A Ø3.2 mm cable and a Ø3 mm air tube rise through the middle of a robot's shoulder gearing, and this part must keep them off the turning steel and keep the grease in the case. Taking the inner face of the case's floor as z = 0 with z upward, the floor is 7 mm thick with a Ø12 hole; the gear's Ø14 bore starts at z = 9 mm and passes at 28.3 mm into the shoulder table's bore of the same size, which turns with it and ends at 58.5 mm. The part stands still while the joint swings ±155° at 180°/s, it may not drop out downward, and 150 a year are needed.

Acetal suits this: it is smooth against the cable, harmless if it touches the steel, and quick to turn from bar.

The sleeve stands up from the floor like an overflow pipe, so grease lying in the case can't run down the cable hole. It reaches z = 60 mm, through the whole gear and the whole table, and ends 1.5 mm out of the table. To cover the joint between the two, 30 mm would do, but above that cable and tube would lie bare in the table's turning bore for another 28.5 mm.

Outside it is Ø12, which leaves 1 mm all round in the turning bore. The Ø9 bore takes cable and tube side by side, 6.2 mm together, with room to twist. That leaves a 1.5 mm wall.

Below, a Ø12.04 end presses into the 7 mm floor. A collar, Ø16 × 1.5 mm, rests on the floor's inner face, so the sleeve can't fall out even if the press fit relaxes. Both ends have 0.5 mm lead-ins outside. Inside, both mouths of the bore are rounded to 0.5 mm, because cable and tube rub there as they twist, and a sharp edge would wear into them.

CAD program (OpenSCAD, mm):

```openscad
// Cable sleeve.

$fn = 96;

LEAD_IN = 0.5;
PRESS = 0.02;
SEAT_WALL = 7;
SLEEVE_D = 12;
SLEEVE_BORE = 9;
SLEEVE_L = 60;
SLEEVE_COLLAR = [16, 1.5];
MOUTH_R = 0.5;  // cable and tube rub on the bore's mouths

// Half the section of a turned piece, from [diameter, z] points.
module half_section(points) {
    polygon([for (p = points) [p[0] / 2, p[1]]]);
}

// From the upper end, just out of the table. Here z points down, opposite to the brief's;
// the collar lies inside the gear case, on z = 0, so the sleeve can't drop out.
function sleeve_profile() =
    let (fit = SLEEVE_D + 2 * PRESS, collar = SLEEVE_COLLAR[0], thick = SLEEVE_COLLAR[1], c = LEAD_IN)
    [
        [SLEEVE_D - 2 * c, -SLEEVE_L],
        [SLEEVE_D, c - SLEEVE_L],
        [SLEEVE_D, -thick],
        [collar, -thick],
        [collar, 0],
        [fit, 0],
        [fit, SEAT_WALL - c],
        [fit - 2 * c, SEAT_WALL]
    ];

// A rounded mouth of the bore, as [diameter, z] points; z is the arc's centre.
function mouth(z, from) =
    let (steps = $fn / 4)
    [for (i = [0 : steps])
        let (a = from + 90 * i / steps)
        [SLEEVE_BORE + 2 * MOUTH_R * (1 + cos(a)), z + MOUTH_R * sin(a)]];

rotate_extrude()
    half_section(concat(
        mouth(MOUTH_R - SLEEVE_L, 180),
        sleeve_profile(),
        mouth(SEAT_WALL - MOUTH_R, 90)
    ));
```
